- Links the air piston of a glue gun to the valve near its outlet.
- Datum: the needle's front end, z rearward.
- Front: carries a 3.5 mm carbide ball, centre 1.0 mm ahead of the datum, which closes on a hard cone.
- Guides of 4.02 mm bore at z 1 to 7, 105 to 111 and 196 to 202, and a 4 mm bush from z 232.
- Lip seals for 4 mm rod near z 184 and 228; an air seal near z 241.
- Piston: front face at z 246.2, with a 4.5 mm reamed mouth, an M4 thread from 8 to 17 mm deep and a floor 20 mm deep.
- Assembly: passes point first through all seals, from the rear.
- Load: up to 1,650 N in compression, several thousand strokes a day of 3 mm, in glue at 60 °C.
- 400 a year.

Compression over 98 mm between guides sets the diameter. At 3.96 mm the needle buckles at about 2,450 N taken as pinned, against 1,650 N. That also suits the 4 mm seals and leaves 0.06 mm in the guides.

Lips run on it all day in glue, so the surface must be hard and smooth. I turn both ends on drawn 420 rod, a stainless grade that hardens. The shank is rough ground, hardened from the point to the last seal, and finish ground.

The point has a 90° cup, 3 mm wide, which centres the ball for soldering. Its nose narrows to 3.5 mm over 1 mm, to open the seals gently.

At the tail a 4.46 mm land centres the piston, 11 mm of M4 follows, and a 3 mm pin end bottoms on the piston's floor. The length of 266.2 mm is thereby fixed, and nothing is set at assembly.

The part in CadQuery (millimetres):

```python
"""Needle."""

import math
import cadquery as cq

M4 = (4, 0.7)
SLIP = 0.04  # off the shaft in a sliding fit
END_PLAY = 0.3  # behind what is trapped in a bore, so that the joint faces close first
BORE_Y = 121
REACH = 173
TIP_SHOWN = 23
FLANGE_L = 3
NUT_WALL = 5
SEAT_L = 25
SEAT_RING_L = 4
SEAT_MOUTH = 6
SEAT_ANGLE = 60
GUIDE_L = 6
NUT_Y = TIP_SHOWN - REACH
TUBE_Y = NUT_Y + NUT_WALL + FLANGE_L
SEAT_Y = TUBE_Y + END_PLAY
SEAT_RING_Z = SEAT_L - GUIDE_L - END_PLAY - SEAT_RING_L
SEAT_RING_Y = SEAT_Y + SEAT_RING_Z
NEEDLE_D, BALL_D, CUP_D, POINT_D, POINT_L = 4, 3.5, 3, 3.5, 1
LAND_D, NEEDLE_THREAD_L, PINTLE_D, PINTLE_L = 4.5, 11, 3, 4
TAPER = math.tan(math.radians(SEAT_ANGLE / 2))
BALL_Y = SEAT_RING_Y + SEAT_RING_L - SEAT_MOUTH / 2 / TAPER + BALL_D / 2 / math.sin(math.radians(SEAT_ANGLE / 2))
NEEDLE_Y = BALL_Y + BALL_D / math.sqrt(2) - CUP_D / 2  # the ball lies in a cup of 90 degrees
PISTON_GAP = 1.5  # to the floor of the bore with the needle seated; the lengths that add up to it stray by 0.7 at most
PISTON_Y = BORE_Y + PISTON_GAP
NEEDLE_IN = 20
NEEDLE_L = PISTON_Y + NEEDLE_IN - NEEDLE_Y


def half_section(points):
    """The outline (radius, z) of a turned piece."""
    return cq.Workplane("XZ").polyline(points).close()


def shaft_r(d):
    return (d - SLIP) / 2


PINTLE_Z = NEEDLE_L - PINTLE_L
NEEDLE_POINT = [(POINT_D / 2, 0), (shaft_r(NEEDLE_D), POINT_L)]
THREAD_Z, LAND_Z = PINTLE_Z - NEEDLE_THREAD_L, NEEDLE_L - NEEDLE_IN
NEEDLE_TAIL = [
    (shaft_r(LAND_D), LAND_Z),
    (shaft_r(LAND_D), THREAD_Z - 0.3),
    (M4[0] / 2, THREAD_Z),
    (M4[0] / 2, PINTLE_Z - (M4[0] - PINTLE_D) / 2),
    (PINTLE_D / 2, PINTLE_Z),
    (PINTLE_D / 2, NEEDLE_L),
]

# The cup in its point takes the carbide ball; the land before its thread centres the piston
result = half_section(
    [(0, CUP_D / 2), (CUP_D / 2, 0), *NEEDLE_POINT, (shaft_r(NEEDLE_D), LAND_Z), *NEEDLE_TAIL, (0, NEEDLE_L)]
).revolve(360, (0, 0, 0), (0, 1, 0))
```
